A catapult throws a light aircraft forward by a tongue under its belly, with 780 N for a fraction of a second. Take the front of the tongue's seat on the belly as datum: the shuttle's 12 mm cross bar pushes forward with its centre 12 mm aft and 92 mm below, while fork cheeks hold an 8 mm thickness against roll. Three M4 screws come down through the keel at 17, 45 and 73 mm aft and reach 10.3 mm past the belly; a 30 mm shoe sits in front, on an M4 screw 105 mm below, against a face 26 mm ahead. It must weigh little and stand wet grass. Twenty a year.

The fork fixes the thickness at 8 mm, so the piece is a flat profile. I mill it from 6061-T6 plate in outline and tap the edges afterwards.

The bar sits in a round-bottomed notch of 6.25 mm radius, open to the rear so that the aircraft can leave forwards. Bearing there is 780/(12 × 8) = 8 MPa. A notch 12 mm wide would be exactly as wide as the bar, and with no play the bar could jam in it when the aircraft should leave. So the notch is 12.5 mm wide, which gives the bar 0.25 mm on each side. The centre of its round lies 12.25 mm aft, so that the bar, pressed against the bottom, has its own centre at 12 mm.

The pull tries to lift the seat's rear edge: 780 × 92 = 71,760 N·mm. With a seat 90 mm long that pivots on its front edge, the rear screw takes 71,760 × 73/7,643 = 685 N, or 78 MPa in an M4 besides its preload. The threads run 12 mm deep, three diameters, because they are in aluminium.

The front edge leans forward to carry the shoe ahead of the seat. A three-cornered opening with 7 mm corners takes weight out of the middle and leaves a leg on each side to carry the bending.

CAD program (build123d, mm):

```python
"""Launch pylon."""

import math
from build123d import *

PYLON_ROOT = 90
PYLON_DEPTH = 116
PYLON_T = 8
PYLON_LEAD, PYLON_TIP, PYLON_FOOT = 26, 34, 22  # the tip stands ahead of the root
PYLON_BOLTS, HOOK_R, HOOK_AT = (17, 45, 73), 6.25, 92  # the notch leaves the 12 mm bar 0.25 of play a side
SHOE_AT = 105
TAP_DRILL = {2: 1.6, 4: 3.3, 8: 6.8}


def sin(a):
    return math.sin(math.radians(a))


def cos(a):
    return math.cos(math.radians(a))


TO_NOSE = Rot(90, 0, 0)


def to_side(side):
    return Rot(0, 90 * side, 0)


def peg(place, d, z, mode=Mode.ADD):
    """A cylinder between two heights along a place's z, in the part that is being built."""
    add(place * Solid.make_cylinder(d / 2, abs(z[1] - z[0]), Plane(origin=(0, 0, min(z)))), mode=mode)


def bore(place, d, z):
    peg(place, d, z, Mode.SUBTRACT)


def chain(runs):
    return [Edge.make_three_point_arc(*run) if len(run) == 3 else Edge.make_line(*run) for run in runs]


def belt(circles):
    """The outline drawn taut round circles (x, y, radius), which are listed anticlockwise."""
    normals = []
    for (x0, y0, r0), (x1, y1, r1) in zip(circles, circles[1:] + circles[:1]):
        normals.append(math.degrees(math.atan2(y1 - y0, x1 - x0) - math.acos((r0 - r1) / math.hypot(x1 - x0, y1 - y0))))
    arcs = []
    for (x, y, r), start, end in zip(circles, normals[-1:] + normals, normals):
        arcs.append([Vector(x + r * cos(a), y + r * sin(a)) for a in (start + (end - start) % 360 * k / 2 for k in range(3))])
    return Face(Wire(chain([run for arc, following in zip(arcs, arcs[1:] + arcs[:1]) for run in (arc, [arc[-1], following[0]])])))


def pylon_outline():
    """x aft and y down from the front of the root. The catapult's shuttle bears in the round notch."""
    heel = PYLON_TIP - PYLON_LEAD
    with BuildSketch() as outline:
        with BuildLine():
            throat = heel + 4.25  # the bar, against the notch's bottom, has its centre 12 aft
            Polyline((throat, HOOK_AT + HOOK_R), (throat + 6, HOOK_AT + HOOK_R), (throat + 6, PYLON_DEPTH), (-PYLON_LEAD, PYLON_DEPTH), (-PYLON_LEAD, PYLON_DEPTH - PYLON_FOOT),
                     (0, 0), (PYLON_ROOT, 0), (PYLON_ROOT, 6), (throat + 14, HOOK_AT - HOOK_R), (throat, HOOK_AT - HOOK_R))
            ThreePointArc((throat, HOOK_AT - HOOK_R), (throat - HOOK_R, HOOK_AT), (throat, HOOK_AT + HOOK_R))
        make_face()
        fillet([v for v in outline.vertices() if v.Y > 1 and v.X > throat + 1], 3)
        add(belt([(11, 33, 7), (46, 33, 7), (4, 70, 7)]), mode=Mode.SUBTRACT)
    return outline.sketch


PYLON_THREADS = [(Pos(y, 0, PYLON_T / 2) * TO_NOSE, 12) for y in PYLON_BOLTS] + [(Pos(-PYLON_LEAD, SHOE_AT, PYLON_T / 2) * to_side(-1), 12)]
TAP_RUNOUT = 3


def tapped(place, d, depth):
    """A blind thread, and the tap drill's hole under it."""
    bore(place, d, (1, -depth))
    bore(place, TAP_DRILL[d], (-depth, -depth - TAP_RUNOUT))


with BuildPart() as pylon:
    extrude(pylon_outline(), amount=PYLON_T, dir=(0, 0, 1))
    for place, depth in PYLON_THREADS:
        tapped(place, 4, depth)

result = pylon.part
```
